Water enters or leaves each copper arm of a welding gun through a bought push-in elbow, and this part goes between elbow and arm. The elbow has an M10 × 1 stem 12 mm long, sealed in the arm's thread with thread sealant, and a hose socket 16 mm across whose axis lies 10 mm above its seat; the arm's face is 64 mm wide, with the port in its middle, tapped 13 mm deep, and a screw hole 38 mm away along the arm. We want the socket at least 5 mm clear of the copper, with 7 mm or more of thread still engaged. The place is wet and full of spatter, and 1600 are needed a year.

Seated straight on the arm, the hose socket would stand only 10 − 8 = 2 mm off the copper. A spacer of 4 mm makes that 6 mm and leaves 12 − 4 = 8 mm of stem in the thread, so both limits hold with a millimetre to spare.

The part is a plain disc with a 10.5 mm hole that passes the stem freely; the thread, not the disc, places the elbow. It is 50 mm across, which keeps it 7 mm inside the arm's edges and well clear of the screw hole.

The disc is of free-cutting brass, which turns fast, stands close to copper and carries no load here beyond the elbow's tightening. 6061 aluminium would be lighter, about 20 g a disc instead of 63 g, but bare aluminium clamped against copper in the wet is eaten away, and the elbow then works slack. The discs are turned from bar and parted off one after another, with the outer rim chamfered by 1 mm so that hands and hoses do not catch on it.

CAD program (build123d, mm):

```python
"""Port disc."""

import math
from build123d import *

UP = Vector(0, 0, 1)
REAR = Vector(1, 0, 0)
DRILL_POINT, JIG_POINT = 140, 118


def sin(degrees):
    return math.sin(math.radians(degrees))


def cos(degrees):
    return math.cos(math.radians(degrees))


def facing(at, out, x=None):
    """The plane through a point whose z points along out."""
    out = Vector(out).normalized()
    return Plane(at, x_dir=x or (UP if abs(out.X) > 0.99 else REAR - out * out.X), z_dir=out)


def outline(corners):
    """A face from corners (u, v) or (u, v, radius)."""
    points = [Vector(*c[:2]) for c in corners]
    if sum(a.cross(b).Z for a, b in zip(points, points[1:] + points[:1])) < 0:
        return outline(corners[::-1])
    ends = []
    for k, (corner, here) in enumerate(zip(corners, points)):
        before, after = (points[k - 1] - here).normalized(), (points[(k + 1) % len(points)] - here).normalized()
        r, half = corner[2] if len(corner) > 2 else 0, before.get_angle(after) / 2
        back = r * cos(half) / sin(half)
        ends.append((here + before * back, here + (before + after).normalized() * (r / sin(half) - r), here + after * back) if r else (here,))
    edges = []
    for here, following in zip(ends, ends[1:] + ends[:1]):
        edges += [Edge.make_three_point_arc(*here)] if len(here) == 3 else []
        edges += [Edge.make_line(here[-1], following[0])] if (here[-1] - following[0]).length > 1e-6 else []
    return Face(Wire(edges))


def chamfered(profile):
    """The (radius, z) points of a turned section given as (diameter, z) or (diameter, z, chamfer)."""
    points, out = [Vector(p[0] / 2, p[1]) for p in profile], []
    for k, (corner, here) in enumerate(zip(profile, points)):
        neighbours = (points[k - 1], points[(k + 1) % len(points)])
        out += [here + (n - here).normalized() * corner[2] for n in neighbours] if len(corner) > 2 else [here]
    return [(p.X, p.Y) for p in out]


def spin(corners, plane=Plane.XY, mode=Mode.ADD):
    """Revolves (radius, z[, fillet]) corners about the plane's z."""
    revolve(Plane(plane.origin, plane.x_dir, -plane.y_dir) * outline(corners), Axis(plane.origin, plane.z_dir), mode=mode)


def turn(profile, plane=Plane.XY, mode=Mode.ADD):
    spin(chamfered(profile), plane, mode)


def drill(*sets):
    cutters = []
    for holes in sets:
        r, top, depth = holes.d / 2, holes.above, holes.depth
        cone = cos(DRILL_POINT / 2) / sin(DRILL_POINT / 2)
        if holes.kind == "tapped":
            core = holes.core / 2
            floor = [(r, -depth), (core, -depth), (core, -holes.drilled), (0, -holes.drilled - core * cone)]
        elif holes.kind.endswith("blind"):
            floor = [(r, -depth), (0, -depth - r * cos(JIG_POINT / 2) / sin(JIG_POINT / 2))]
        else:
            past = 0 if holes.kind == "flat" else 0.5
            floor = [(r, -depth - past), (0, -depth - past)]
        cutter = Solid.revolve(Plane.XZ * outline([(0, top), (r, top), *floor]), 360, Axis.Z)
        cutters += [cutter.moved(facing(p, holes.out).location) for p in holes.at]
    add(cutters, mode=Mode.SUBTRACT)


PORT_DISC = [(10.5, 0), (50, 0, 0.5), (50, 4, 1), (10.5, 4)]  # free-cutting brass: aluminium would be eaten away against the copper arm


def turned(section, *holes):
    with BuildPart() as piece:
        turn(section)
        if holes:
            drill(*holes)
    return piece.part


result = turned(PORT_DISC)
```
